In the middle pole of a 250 A changeover switch, this conductor joins the load cable to whichever supply is chosen. All heights are above the shaft axis.

- The cable lug or 25 mm bar is bolted by M10 at 68.5 mm, and may pull upward with 427 N.
- A pair of 17 mm wide blades turns about the axis and reaches 37 mm. At 45° to the front or the rear it must grip this part, and it is set for a contact 3 mm thick. Its mouth opens to 3.3 mm.
- At off the blades lie level, with their edges at 8.5 mm. The open gap must be at least 8 mm.
- The housing holds the part in a pocket 2.85 mm deep, up to 44.5 mm. A 9 mm insulating sleeve crosses it at 28 mm.
- The arc chutes' bare clips begin 34 mm to front and rear, 8.5 mm either side of the contact plane. Keep 8 mm away.
- Warm, damp air; 30,000 a year.

One flat piece of copper can serve both supplies if it has a contact at the front and another at the rear. That gives a T: a 25 mm stem for the cable and a 60 mm yoke whose lower corners are the two knives. It is blanked from 3 mm sheet and tinned against damp.

The stem carries 250 / 75 = 3.3 A/mm². Below the lug, the tightest place is beside the 9.3 mm sleeve hole, where (14.8 + 4.85) × 3 = 59 mm² remains, or 4.2 A/mm² over a short length.

The yoke's lower edge is at 18.5 mm, so the open gap is 10 mm. Its ends stop 30 mm from the axis. That is 4 mm short of the chute metal and 7 mm to the side of it, or 8.1 mm in all.

The yoke's shoulders take the cable's pull: 427 / (24 × 2.85) = 6 MPa on the housing. Both faces of each knife are bevelled by 7°, so the blades ride on instead of butting.

The model, in OpenSCAD:

```openscad
// Common terminal.

$fn = 96;

BAR_W = 25;
BAR_T = 3;
BAR_HOLE = 11;
BAR_END = 12.5;
TIP = 81;
KNIFE_GAP = 18.5;
KNIFE_OUT = 30;
// the lead-in on both faces of each knife
BEVEL = 7;
BEVEL_FROM = 13;
BEVEL_SKEW = 13;
BEVEL_W = 4.5;
BEVEL_L = 18.5;
KEY_OUT = 41.5;
POCKET_PLAY = 0.15;
SLEEVE = 9;
STUD = [0, 28];
eps = 0.1;

// Corners [x, y, radius] of an outline, from its right half.
function both_sides(right) = concat(
    right,
    [for (i = [len(right) - 1 : -1 : 0]) [-right[i][0], right[i][1], right[i][2]]]
);

function xy(c) = [c[0], c[1]];
function unit(v) = v / norm(v);

// Arc of radius r in the square corner p, from the side along u to the side along v.
function corner_arc(p, u, v, r, steps = $fn / 4) =
    [for (i = [0 : steps])
        let (t = 90 * i / steps)
        p + r * (u * (1 - sin(t)) + v * (1 - cos(t)))];

// An outline from square corners [x, y, radius] and holes [x, y, diameter].
module outline(corners, holes = []) {
    n = len(corners);
    difference() {
        polygon([
            for (i = [0 : n - 1])
                let (
                    p = xy(corners[i]),
                    u = unit(xy(corners[(i + n - 1) % n]) - p),
                    v = unit(xy(corners[(i + 1) % n]) - p)
                )
                each corner_arc(p, u, v, corners[i][2])
        ]);
        for (h = holes)
            translate(xy(h)) circle(d = h[2]);
    }
}

COMMON = both_sides([
    [BAR_W / 2, TIP, 1],
    [BAR_W / 2, KEY_OUT, 2.5],
    [KNIFE_OUT, KEY_OUT, 3],
    [KNIFE_OUT, KNIFE_GAP, 2]
]);
COMMON_HOLES = [
    [0, TIP - BAR_END, BAR_HOLE],
    [STUD[0], STUD[1], SLEEVE + 2 * POCKET_PLAY]
];
BEVEL_EDGE = BAR_T / 2 - BEVEL_W * tan(BEVEL);

// Cutter for the bevel on the upper face of the right knife.
module bevel() {
    translate([BEVEL_FROM, KNIFE_GAP, 0])
        rotate([0, 0, BEVEL_SKEW])
            translate([-eps, 0, 0])
                rotate([90, 0, 90])
                    linear_extrude(BEVEL_L + eps)
                        polygon([
                            [eps, BAR_T / 2 + eps * tan(BEVEL)],
                            [-BEVEL_W, BAR_T],
                            [-BEVEL_W, BEVEL_EDGE]
                        ]);
}

difference() {
    linear_extrude(BAR_T, center = true)
        outline(COMMON, COMMON_HOLES);

    for (side = [0, 1], face = [0, 1])
        mirror([side, 0, 0])
            mirror([0, 0, face])
                bevel();
}
```
